Between two links of a small robot arm a turning gap must be closed against splashes and coffee dust. The reducer behind it has its own oil seals, so no pressure acts.

Levels count from the reducer's seat toward the next link.

- Fixed link: 88 mm outside, bored to 84.4 mm, its end face at 10.5.
- In that bore: the reducer's flange up to 7, and screw heads up to 10, which reach out to 79.5 mm across.
- Turning link: its end, at 11, is 77 mm across; a shoulder follows at 15, 88 mm across in two of the joints and 80 mm in the third.

The links turn at up to 180°/s, either way, and the joint must not gain noticeable drag. The arm is on show, so the outside should run through smoothly. Three joints per arm, 300 a year.

With no pressure to hold, a labyrinth is enough, and it adds hardly any drag. The ring lies loose between the links. At 180°/s its rim slides at only 0.14 m/s, which acetal bears dry. It is turned from rod.

The main ring is 4 mm thick in a space of 4.5 mm, so it never jams, and the shoulder keeps it captive. Its outside is 88 mm, flush with the fixed link. Its bore of 77.5 mm clears the turning end by 0.25 mm all round.

In the joint with the 80 mm shoulder the ring as drawn stands out by 4 mm, so there the outside doesn't run through smoothly. That joint's ring must have its upper outer edge bevelled by 3.5 mm instead of 0.8 mm. It then slopes down to 81 mm, and the shoulder still reaches 1.25 mm over it all round.

A 3 mm spigot dips into the fixed link, so dirt has to turn a corner. At 84.2 mm outside it centres the ring with 0.1 mm of play all round. At 80.4 mm inside it passes the screw heads, and it stops 0.5 mm above the flange.

The part in OpenSCAD (millimetres):

```openscad
// Large seal ring.

$fn = 360;

SEAL_RING_HEIGHT = 4;

barrel = 88;
neck = 80;
flange = 84;
flange_thick = 7;

skirt_z = flange_thick + 3.5;
skirt_bore = flange + 0.4;
track = neck - 3;

spigot_chamfer = 0.4;
barrel_chamfer = 0.8;
track_chamfer = 0.4;

// Corners (diameter, z) of a turned piece.
module half_section(points) {
    polygon([for (p = points) [p[0] / 2, p[1]]]);
}

// A gap seal that lies loose between a barrel's skirt and the next link's shoulder.
module seal_ring_section() {
    top = skirt_z + SEAL_RING_HEIGHT;
    spigot = skirt_bore - 0.2;
    half_section([
        [neck + 0.4, skirt_z - 3],
        [spigot - 2 * spigot_chamfer, skirt_z - 3],
        [spigot, skirt_z - 3 + spigot_chamfer],
        [spigot, skirt_z],
        [barrel, skirt_z],
        [barrel, top - barrel_chamfer],
        [barrel - 2 * barrel_chamfer, top],
        [track + 0.5 + 2 * track_chamfer, top],
        [track + 0.5, top - track_chamfer],
        [track + 0.5, skirt_z],
        [neck + 0.4, skirt_z]
    ]);
}

rotate_extrude() seal_ring_section();
```
